Holds a touch screen in the front of an indoor robot, from behind.

- Datum: centre of the screen's flat back, which measures 330 × 204.
- Screen: 1.4 kg, M4 threads on VESA 100 (±50, ±50).
- Frame: four plastic posts, 11 across, at (±183, ±45), ending level with the screen's back and taking 3.5 mm thread-forming screws.
- The screen's main lead leaves its back at (−118, 0). Two speaker leads leave it at (±118, −80).
- A user may press anywhere on the screen with 50 N.
- The posts are printed and may stand a few tenths of a millimetre off their place.
- 10 are needed a year.

Screen back and posts lie in one plane, so a flat plate does the job without a bend. It is laser-cut from 2 mm aluminium 5052, 382 × 120.

Two millimetres are enough. Even if a press of 50 N in the middle reached the plate only through the screen's four screws, the weakest section, at the cable windows, would see 25 × 110 = 2,750 N mm. Its two strips of 25 × 2 then bear about 83 MPa, roughly half the yield strength. Nearer an edge, the screen's stiff back bears on the plate close to the posts.

All eight holes are 4.5 mm. The 3.5 mm screws at the posts therefore have 0.5 mm of play all round, which takes up the scatter of the printed posts.

Two windows of 90 × 70 are centred at x ±118. One lets the main lead out, and the other keeps the plate symmetrical, so it fits either way round. The speaker leads pass below the lower edge, which ends at −60.

The model, in build123d:

```python
"""Screen bracket. The centre of the screen's back, the brief's datum, lies here at (0, SCREEN_V, 2); z points toward the screen."""

from functools import cache
from build123d import *

SCREEN_V = 211
VESA = 100
CLEAR = {3: 3.4, 4: 4.5, 5: 5.5, 6: 6.6, 8: 9, 10: 11}


def corners(width, height, x=0, y=0):
    return [(x + u * width / 2, y + v * height / 2) for u, v in ((-1, -1), (1, -1), (1, 1), (-1, 1))]


def pad(width, height, radius, z0, z1, at=(0, 0), mode=Mode.ADD, on=Plane.XY):
    """A rectangle with round corners, extruded."""
    with BuildSketch(on.offset(z0)) as face:
        with Locations(at):
            RectangleRounded(width, height, radius)
    extrude(face.sketch, amount=z1 - z0, dir=on.z_dir, mode=mode)


def bosses(points, d, z0, z1, mode=Mode.ADD, on=Plane.XY):
    add([on.location * Solid.make_cylinder(d / 2, abs(z1 - z0), Plane((x, y, min(z0, z1)))) for x, y in points], mode=mode)


def holes(points, d, z0, z1, on=Plane.XY):
    bosses(points, d, z0, z1, Mode.SUBTRACT, on)


BRACKET_HOLES = corners(366, 90, 0, SCREEN_V)


@cache
def make_screen_bracket():
    with BuildPart() as bracket:
        pad(382, 120, 8, 0, 2, (0, SCREEN_V))
        holes([*BRACKET_HOLES, *corners(VESA, VESA, 0, SCREEN_V)], CLEAR[4], 0, 2)  # VESA 100
        for u in (-118, 118):
            pad(90, 70, 10, 0, 2, (u, SCREEN_V), Mode.SUBTRACT)
    return bracket.part


result = make_screen_bracket()
```
